A sewer camera's head cleans its window by turning it past a fixed blade. Please design the blade, 150 a year.

Measure from the head's pan axis, along a line that points straight at it. The blade stands in a holder on that line: the holder's face is at 43.5 mm and its slot's floor at 46. The slot is 35 mm long, and we'll cut its width to suit you. The glass is flat, 30 mm in diameter, and passes 34.5 mm from the axis. The head's corners pass at 40.3 mm, and they have to get by as well. The holder sits in a fork, whose wall comes closer on one side: from 3 mm beside the line it stands 41.5 mm from the axis. The other side is open. The head turns either way, without limit, at up to 57 degrees a second, and its motor has only 0.4 N m. The blade meets grease, grit and sewage.

The blade must touch the glass everywhere and still let the corners through. Its tip stands at 33.5, so it overlaps the middle of the glass by 1 mm. At the glass's edge, 37.6 from the axis, the overlap is 4.1. At the corners it is 6.8, with 3.2 mm left in front of the holder, but only 1.2 mm under the fork's wall beside it. The blade therefore has to fold nearly flat.

That calls for thin rubber with a long free length: 1 mm thick, with 10 mm standing out of the holder and 2.5 mm glued into the slot. Because it points at the axis, it bends equally well either way, but when it folds toward the fork's wall it has only 0.2 mm to spare. The sheet must therefore measure no more than 1.1 mm, and turning that way with grit on the blade has to be tested. It is 34 mm long, 2 mm more than the glass at each end.

NBR resists grease, and a hardness of 80 Shore A keeps so thin a strip springy. It is laser-cut from sheet with 0.5 mm corner radii, so no mould is needed. Wiping pressure and wear have to be tested.

CAD program (CadQuery, mm):

```python
"""Wiper blade. Of 80 Shore A: standing 10 free, it presses on the glass with 10 to 19 N a metre.

Root and tip are given from the pan axis, but the blade is drawn from its root: x runs to the tip, toward the axis, and y along the blade.
"""

import cadquery as cq

BLADE_T = 1
BLADE_ROOT = 46
BLADE_TIP = 33.5
BLADE_Z = 17

result = (
    cq.Workplane("XY")
    .box(BLADE_ROOT - BLADE_TIP, 2 * BLADE_Z, BLADE_T, centered=(False, True, False))
    .edges("|Z")
    .fillet(0.5)
)
```
